- Joins steel slurry pipe to a pump or check valve so the joint can be opened for clearing.
- The pipe is 101.6 mm outside with a 3 mm wall.
- The mating faces are 4 inch class 150: 229 mm across, with eight M16 threads on a 190.5 mm circle. The threads straddle the centre lines and are 22 mm deep.
- A full-face rubber gasket sits between, 2.4 mm thick when tight.
- Pressure is 2.5 bar at most; some joints see suction.
- Sludge inside, weather or pond water outside.
- Four per machine make 48 a year.

The standard settles the outline, so thickness and the weld are what I choose. At 2.5 bar the pipe pulls with only 2.0 kN. Over a 44 mm lever to the bolts, that bends a 15 mm ring with about 8 N/mm². The thickness is really there to stay flat under eight bolts and welding heat.

The ring is laser-cut from S235 plate, and the eight 19 mm holes are drilled. The bore is 103 mm. A bore of 102 mm leaves 0.2 mm all round a pipe of exact size, which is too tight: ordinary pipe may run 1% over, to 102.6 mm, and would then miss going in by 0.6 mm. At 103 mm the largest pipe still has 0.4 mm to spare across; the usual gap is 0.7 mm all round, which the weld closes. The pipe can stop short of the face, which leaves a step for an inner weld and keeps the gasket face clean.

An M16 × 35 bolt passes 15 mm of flange and 2.4 mm of gasket, and still has over 17 mm in the thread.

CAD program (CadQuery, mm):

```python
"""Pipe flange."""

import cadquery as cq

PIPE_D = 101.6
FLANGE_D = 229
FLANGE_T = 15
FLANGE_PCD = 190.5
FLANGE_BOLTS = 8

bore = PIPE_D + 1.4  # the pipe may run 1% over its size
t = FLANGE_T
hole = 19

result = (
    cq.Workplane("XY")
    .circle(FLANGE_D / 2)
    .circle(bore / 2)
    .extrude(t)
    .faces(">Z")
    .workplane(origin=(0, 0, 0))
    .polarArray(FLANGE_PCD / 2, 22.5, 360, FLANGE_BOLTS)
    .hole(hole)
)
```
